The cradle joins a desktop arm's turning base to its shoulder fork. Datum: shoulder axis z, x forward, y up, mm.

- Base drive: output face y = −65, centred at x = −8; six M3 threads on a 27 circle, first 30° from front; two 3 mm dowels, 3 proud, on that circle ±60° from the rear.
- Fixed roof: y = −61, with a 38 hole; a lug on it, 4 high, spans radii 23 to 37; six M3 screw heads on it, 5.5 across and 3 high, lie on a 50 circle.
- Fork cheeks: inner faces z = ±29. M3 screws at (−31.9, −27.6), (−23.5, −44.4), (−5.5, −49.9), (10.9, −40.8).
- Keys at (−24.9, −34.6), (1.2, −42.6): 5 mm pegs, 3 long, at +z; 6 mm steel dowels, 6.5 long, at −z.
- Upper arm: drum 69 across, 56 wide; beam 50 x 44, swinging from level rearward, over the top, to 30° below level in front.
- A 4.5 x 2.2 flat cable winds under the drum at z = 0.
- Peak torque: 14 N m about either axis, the shoulder's through the −z cheek.
- 200 yearly.

The shoulder's 14 N m enters through two dowels 27.3 mm apart, so each pushes with about 510 N. On 6 x 6.5 mm that is 13 MPa, which solid PETG carries. I print the part on its side, with the layers parallel to the plane in which the arm's weight bends it.

The body is a 60 mm round, 58 mm wide to meet both cheeks. It is hollowed to 71 mm, 1 mm clear of the drum, and cut away where the beam swings. A groove 8 mm wide and 3.5 mm deeper lets the cable wind.

Below, a 36 mm hub passes the roof's hole. The neck above it is 43 mm across, inside the lug and 0.75 mm clear of the roof's screw heads, and flares to 53 mm above them.

The six base screws would lose their clamp force in creeping plastic. Their holes are reamed to 5.5 mm for flanged metal sleeves. For the pegs and the output dowels, one hole of each pair is a slot, since distances in a print scatter. The steel dowels' holes are reamed in a jig.

CAD program (CadQuery, mm):

```python
"""Shoulder cradle. Its origin lies on J2, the shoulder axis."""

import math
import cadquery as cq

SHOULDER_X, SHOULDER_Z = 8, 121          # J2, forward of the base drive's axis and above the bench
J2_TRAVEL = 210
GAP = 1                                  # between shells that move
FIT = 0.2                                # across a printed seat
PITCH_PLAY = 0.3                         # more room each way for a spigot or dowel in a print, whose hole distances scatter as it shrinks
INSERT_DEPTH = 6.5
DOWEL_D = 3
DOWEL_DEPTH = 3.7
HUB_SLEEVE, ROOF_SLEEVE = (5.5, 10), (4, 9)  # length and flange of the metal sleeves that lead the large modules' screws through a print
SLEEVE_HOLE_D, SLEEVE_FLANGE_T = 5.5, 1  # the holes are reamed


def ring(radius, count, start=0):
    return [polar(radius, start + 360 * k / count) for k in range(count)]


def polar(radius, angle, about=(0, 0)):
    return about[0] + radius * math.cos(math.radians(angle)), about[1] + radius * math.sin(math.radians(angle))


LARGE_LENGTH = 51
LARGE_FRONT = LARGE_LENGTH - 1
OUTPUT_PCD = 27
OUTPUT_HOLES = ring(OUTPUT_PCD / 2, 6, 30)
DOWELS = [polar(OUTPUT_PCD / 2, a) for a in (60, -60)]
PEDESTAL_H = 60
PEDESTAL_TOP = ROOF_SLEEVE[0] + SLEEVE_FLANGE_T
J1_Z = PEDESTAL_H - PEDESTAL_TOP - LARGE_FRONT
DRUM_R = 34.5
DRUM_HALF = 28
CHEEK_R = 30
CHEEK_T = 8
COVER_T = 2.5
FORK = DRUM_HALF + GAP
CRADLE = (-SHOULDER_X, -26)
SHOULDER_LEAN = math.degrees(math.atan2(CRADLE[1], CRADLE[0]))
CHEEK_SCREWS = [polar(24, SHOULDER_LEAN + a, CRADLE) for a in (-69, -23, 23, 69)]
CHEEK_KEYS = [polar(19, SHOULDER_LEAN + a, CRADLE) for a in (-46, 46)]
CHEEK_PEG_D, CHEEK_DOWEL_D, CHEEK_DOWEL_LENGTH = 5, 6, 12  # printed pegs on the free side, steel dowels on the driven one
CHEEK_DOWEL_FREE = CHEEK_DOWEL_D + 0.05
CHEEK_DOWEL_DEPTH = CHEEK_DOWEL_LENGTH + 0.5 - CHEEK_T + COVER_T
CRADLE_FLANGE_D, CRADLE_FLARE_D, CRADLE_FLARE_Z, GROOVE_DEPTH, GROOVE_HALF = 43, 53, (63.5, 83), 3.5, 4
HUB_D = 36
BEAM_DEPTH = 50
UPPER_HALF = 22
BEAM_CLEAR = BEAM_DEPTH / 2 + GAP
PEG_H = 3


def cylinder(about, radius, half):
    return cq.Workplane("XY").center(*about).circle(radius).extrude(half, both=True)


def corner_block(y, half):
    return cq.Workplane("XY", origin=(-70, y, -half)).box(70, -y, 2 * half, centered=False)


def seat(mouth, points, d, depth, lead=0.4):
    """A bore with a lead-in at its mouth."""
    bore = mouth.pushPoints(points).circle(d / 2).extrude(depth)
    return bore.union(mouth.pushPoints(points).circle(d / 2 + lead).extrude(lead, taper=45))


def slotted_seat(mouth, d, depth, lead=0.4):
    """A seat drawn out along the line to a fixed point: it holds its spigot only across that line."""
    slot = mouth.slot2D(d + 2 * PITCH_PLAY, d).extrude(depth)
    wide = d + 2 * lead
    return slot.union(mouth.slot2D(wide + 2 * PITCH_PLAY, wide).extrude(lead, taper=45))


def paired_seats(pair, way, d, depth, lead=0.4):
    """For two pegs or dowels in a print: a round seat places the piece, and a slot that points at it keeps it from turning."""
    first, second = pair
    toward = first - second
    hole = seat(cq.Workplane(cq.Plane(first, toward, way)), [(0, 0)], d, depth, lead)
    return hole.union(slotted_seat(cq.Workplane(cq.Plane(second, toward, way)), d, depth, lead))


def beam_sweep(angle, half):
    """Clears the way of the upper arm's beam at one end of its travel."""
    return (
        cq.Workplane("XY", origin=(-70, -BEAM_CLEAR, -half))
        .box(140, BEAM_CLEAR + 70, 2 * half, centered=False)
        .rotate((0, 0, 0), (0, 0, 1), angle)
    )


CRADLE_BENCH = cq.Plane(cq.Vector(-SHOULDER_X, -SHOULDER_Z, 0), cq.Vector(-1, 0, 0), cq.Vector(0, 1, 0))

output = J1_Z + LARGE_LENGTH

# hub, flange and flare, turned about the base drive's axis
neck = (
    cq.Workplane("XY", origin=(-SHOULDER_X, -SHOULDER_Z, 0))
    .polyline([
        (0, output),
        (-HUB_D / 2, output),
        (-HUB_D / 2, PEDESTAL_H + 0.6),
        (-CRADLE_FLANGE_D / 2, PEDESTAL_H + 0.6),
        (-CRADLE_FLANGE_D / 2, CRADLE_FLARE_Z[0]),
        (-CRADLE_FLARE_D / 2, CRADLE_FLARE_Z[1]),
        (0, CRADLE_FLARE_Z[1]),
    ])
    .close()
    .revolve(360, (0, 0, 0), (0, 1, 0))
)

part = (
    cylinder(CRADLE, CHEEK_R, FORK)
    .union(neck)
    .cut(cylinder((0, 0), DRUM_R + GAP, FORK))
    .cut(cylinder((0, 0), DRUM_R + GAP + GROOVE_DEPTH, GROOVE_HALF))
    .cut(corner_block(-BEAM_CLEAR - GROOVE_DEPTH, GROOVE_HALF))  # the groove runs on under the folded arm
    .cut(beam_sweep(0, UPPER_HALF + 0.5))
    .cut(beam_sweep(180 - J2_TRAVEL, FORK))
    .cut(corner_block(CHEEK_SCREWS[0][1] + 6, FORK))
)
part = part.edges("|Z").edges(">X").fillet(2)

# each sleeve ends flush with the face that meets the module; its flange is sunk from the outer side
sleeve_length, sleeve_flange = HUB_SLEEVE
shoulder = output + sleeve_length
part = part.cut(
    cq.Workplane(CRADLE_BENCH).workplane(offset=shoulder)
    .pushPoints(OUTPUT_HOLES).circle(sleeve_flange / 2 + FIT).extrude(SHOULDER_Z - shoulder)
)
part = part.cut(
    cq.Workplane(CRADLE_BENCH).workplane(offset=output)
    .pushPoints(OUTPUT_HOLES).circle(SLEEVE_HOLE_D / 2).extrude(sleeve_length)
)
dowels = [CRADLE_BENCH.toWorldCoords((x, y, output)) for x, y in DOWELS]
part = part.cut(paired_seats(dowels, cq.Vector(0, 1, 0), DOWEL_D + 0.1, DOWEL_DEPTH, 0.3))

for side in (1, -1):
    part = part.cut(
        cq.Workplane("XY", origin=(0, 0, side * FORK))
        .pushPoints(CHEEK_SCREWS).circle(2).extrude(-side * (INSERT_DEPTH - 1))
    )
pegs = [cq.Vector(x, y, FORK) for x, y in CHEEK_KEYS]
part = part.cut(paired_seats(pegs, cq.Vector(0, 0, -1), CHEEK_PEG_D + FIT, PEG_H + 0.5))
part = part.cut(seat(cq.Workplane("XY", origin=(0, 0, -FORK)), CHEEK_KEYS, CHEEK_DOWEL_FREE, CHEEK_DOWEL_DEPTH))

result = part
```
